An airliner's main landing gear leg swings on two wing bearings. This part is the forward one's inner race. The wing bends in flight, so the leg's axis tilts slightly in the bearing, in any direction.

- It runs on a steel sleeve of 134.9 mm diameter, between a flange and a retaining ring 100 mm apart. The leg turns 75° in it at each retraction.
- Grease reaches the sleeve's surface through a groove 31 mm from the flange.
- The wing's spar will be cut to fit the race's outside, which may be up to 200 mm across.
- Load: 463 kN across the axis at the 2 g limit.
- 40 a year.

The race must turn on the sleeve and tilt in the spar, so it has a plain bore and a ball outside. Phosphor bronze runs well on greased steel. The pressure in the bore is 463,000 / (135 × 97.8) = 35 MPa, which suits slow, occasional turning.

The bore is 135 mm, for 0.1 mm of running play. The width is 99.8 mm: the full gap less 0.2 mm, so that the ring can be clamped without pinching the race.

The ball's size follows from the ends, where the wall is thinnest. At 178 mm across, 6.2 mm of bronze is left there, less a 1 mm chamfer in the bore. A 170 mm ball would leave 1.3 mm, and the chamfer would take most of that. At mid-width the wall is 21.5 mm.

It is machined in one piece.

The model, in CadQuery:

```python
"""Spherical race."""

import math

import cadquery as cq

END_PLAY = 0.2
EDGE = 1
HOUSING_D = 135
RACE_R = 89
RACE_W = 100

half = (RACE_W - END_PLAY) / 2
bore_r = HOUSING_D / 2
face_r = math.sqrt(RACE_R**2 - half**2)  # where the sphere meets the end faces

result = (
    cq.Workplane("XZ")
    .moveTo(bore_r + EDGE, -half)
    .lineTo(face_r, -half)
    .threePointArc((RACE_R, 0), (face_r, half))
    .lineTo(bore_r + EDGE, half)
    .lineTo(bore_r, half - EDGE)
    .lineTo(bore_r, -half + EDGE)
    .close()
    .revolve(360, (0, 0, 0), (0, 1, 0))
)
```
